A freestyle quadcopter, built 3,000 times a year for outdoor use, needs a roof plate that carries a 250 g battery under 8 g, so 20 N, held by two 20 mm straps round the plate, centred near y -32 and 20 (x sideways, y aft from the craft's centre). M3 screws fix it to posts at (±11, -58), (±11, -6), (±11, 44) and (±11, 57) and to the nose at (±13.6, -82); the battery lies over the pair at y -6 and can reach the pair at y 44, and an action camera mount that pulls with 13 N sits on the four front screws. The battery socket, 15.6 x 8.2 mm and centred at (0, 57), passes through the plate, has ears on top that share the rear screws, and arrives with its leads already soldered.

The battery sets the thickness. With 20 N midway between posts 52 mm apart, the moment is 20 x 52 / 4 = 260 N mm. At the 26 mm waist, 2.5 mm of phenolic laminate sees about 10 MPa, which is low for this material. The plate is flat, so it is routed and then countersunk.

Two shallow notches in each long edge, 2.2 mm deep, keep the straps from sliding along. Their straight parts are just over 20 mm and about 24 mm long. The four screws at y = -6 and 44 sit in 6.8 mm countersinks so that nothing presses into the cells; the other six holes are plain.

The socket's opening is a notch 16 mm wide, open to the rear, so that the wired socket slides in. That leaves only 1.4 mm between the notch and each rear screw hole, but the socket's ears bridge it. Ten slanted slots also pass through the plate.

CAD program (build123d, mm):

```python
"""Top plate."""

from build123d import *

CUT = Mode.SUBTRACT
SIDES = (1, -1)  # left, right
PLATE_T = 2.5
M3_CLEAR = 3.2
ROUTER_R = 1.7  # corners of the routed outlines
POST_X = 11
POST_YS = NOSE_POST, WAIST_POST, HIP_POST, TAIL_POST = -58, -6, 44, 57
SOCKET_W = 15.6
SOCKET_NOTCH = [(SOCKET_W / 2 + 0.2, 62.8), (SOCKET_W / 2 + 0.2, 52.4)]  # the socket slides out with its leads on
CSK_D = 6.8  # ISO 10642 M3
TOP_EDGE = [(8, -84.5), (10, -86), (16.5, -86), (16.5, -77), (15.2, -72), (15.2, -46), (13, -43), (13, -21), (15.2, -18),
            (15.2, 4), (13, 8), (13, 33), (15.2, 37), (15.2, 48), (14.6, 53), (14.6, 62.8), *SOCKET_NOTCH]  # with two strap notches
TOP_VENTS = [((2, -63), (4.6, -60.5)), ((2, -58), (4.6, -55.5)), ((2, -53), (4.6, -50.5))]
TOP_SLOTS = [((-3.6, -24), (2.4, -14))] + [((2.8, y), (-1.2, y + 3.6)) for y in (3.5, 8.5, 13.5)]
TOP_VENT_W, TOP_SLOT_W = 1.8, 2
CAGE_SCREW_X = 13.6
CAGE_TOP_Y = -82


def figure(points, plane=Plane.XY, r=0):
    """A polygon on a plane, with all its corners rounded by r."""
    with BuildSketch(plane) as sketch:
        Polygon(*points, align=None)
        if r:
            fillet(sketch.vertices(), r)
    return sketch.sketch


def both_sides(half):
    return [*half, *[(-x, y) for x, y in half[::-1]]]


def pairs(*points):
    return [(s * x, y) for x, y in points for s in SIDES]


POSTS = pairs(*[(POST_X, y) for y in POST_YS])
CAGE_TOP_HOLES = pairs((CAGE_SCREW_X, CAGE_TOP_Y))

with BuildPart() as plate:
    extrude(figure(both_sides(TOP_EDGE), r=ROUTER_R), PLATE_T)
    with BuildSketch():
        with Locations(*CAGE_TOP_HOLES, *POSTS[:2], *POSTS[6:]):
            Circle(M3_CLEAR / 2)
        vents = [((s * a, b), (s * c, d), TOP_VENT_W) for (a, b), (c, d) in TOP_VENTS for s in SIDES]
        for start, end, width in vents + [(*slot, TOP_SLOT_W) for slot in TOP_SLOTS]:
            SlotCenterPoint((Vector(start) + Vector(end)) / 2, end, width)
    extrude(amount=PLATE_T, mode=CUT)
    with Locations(*[(x, y, PLATE_T) for x, y in POSTS[2:6]]):
        CounterSinkHole(M3_CLEAR / 2, CSK_D / 2, counter_sink_angle=90)

result = plate.part
```
